This is the washable wiping part of a floor-mopping robot, changed by hand.

- It lies between the floor and a flat plate 3 mm above it.
- The plate is D-shaped: straight front edge 43.5 mm behind the wheel axle, rear arc of 147 mm radius about the axle's middle, front corners rounded to 14 mm. This is its upper edge, 8.2 mm above the floor; the sides lean in 12 degrees, so the flat underside is 1.1 mm smaller all round.
- Three hook tapes on the plate, 120 x 18 mm each, hold it.
- Water arrives through four 1 mm holes in the plate.
- A 12 mm binding tape will be sewn round its edge.
- The plate's hard rim must not be the first to meet low edges, such as rugs and floor joints.
- It must wipe, soak up water and survive machine washing.
- 100,000 a year with the robots, spares extra.

Hook tapes need loops, so the cloth is microfibre with a loop back: the back clings to the plate and the pile wipes. It needs no pockets or elastic, and it peels off with one pull.

The outline follows the plate but is 2 mm larger all round: a 149 mm arc, with the straight edge 41.5 mm behind the axle and 15.5 mm corners. The soft edge therefore meets a rug or a floor joint before the rim does. From the plate's smaller underside the cloth overhangs by 3.1 mm, about its own thickness. More overhang would have nothing above it and could fold under.

The rounded corners also let the binding tape run round without a pleat. Thickness is 3 mm with the pile pressed, which fills the gap to the floor. The shape is flat and has no holes, so one cutting die makes it from roll stock.

CAD program (build123d, mm):

```python
"""Cloth."""

from math import sqrt
from build123d import *

TANK_FRONT = 42.5
MOP_R = 147.0
CLOTH_T = 3.0


def outline(*points):
    """A closed sketch. (x, y) is a corner, (x, y, r) a rounded one, and (x, y, "arc") lies on an arc between its neighbours."""
    with BuildSketch() as sketch:
        with BuildLine():
            for before, here, after in zip(points[-1:] + points[:-1], points, points[1:] + points[:1]):
                if here[2:] == ("arc",):
                    ThreePointArc(before[:2], here[:2], after[:2])
                elif after[2:] != ("arc",):
                    Line(here[:2], after[:2])
        make_face()
        for x, y, *r in points:
            if r and r != ["arc"]:
                fillet(sketch.vertices().sort_by_distance((x, y, 0))[0], r[0])
    face = sketch.face()
    return face if face.normal_at().Z > 0 else -face


def disc(d):
    return Face(Wire.make_circle(d / 2))


def flared(lump, way, r):
    """A lump that stands on z = 0, with a fillet round its root."""
    base = Solid.extrude(disc(1000), (0, 0, -way))
    whole = base.fuse(lump).solids()[0]
    floor = whole.faces().filter_by(Plane.XY).filter_by_position(Axis.Z, -0.01, 0.01)[0]
    return whole.fillet(r, floor.inner_wires().edges()).cut(base).solids()[0]


def slab(sketch, z0, z1, draft=0, mode=Mode.ADD, at=(Location(),), root=0, end=0):
    """Extrudes a sketch from level z0 to z1, narrowing by the draft, once at each place. root and end are the radii of fillets at z0 and z1."""
    way = 1 if z1 > z0 else -1
    lump = extrude(sketch, abs(z1 - z0), (0, 0, way), mode=Mode.PRIVATE).solids()[0]
    if draft:
        lump = lump.draft(lump.faces().sort_by(Axis.Z)[1:-1], Plane.XY, way * draft)
    if end:
        lump = lump.fillet(end, lump.faces().sort_by(Axis.Z)[::way][-1].edges())
    if root:
        lump = flared(lump, way, root)
    add([place * Pos(0, 0, z0) * lump for place in at], mode=mode)


CUT = Mode.SUBTRACT


def mop_plan(r, front, corner):
    x = sqrt(r**2 - front**2)
    return outline((-x, front, corner), (x, front, corner), (0, r, "arc"))


def cloth_plan(inset):
    return mop_plan(MOP_R + 2 - inset, TANK_FRONT - 1 + inset, 15.5 - inset)


outer = cloth_plan(0)
inner = None
thick = CLOTH_T

with BuildPart() as pad:
    slab(outer, 0, thick)
    if inner:
        slab(inner, 0, thick, mode=CUT)

result = pad.part
```
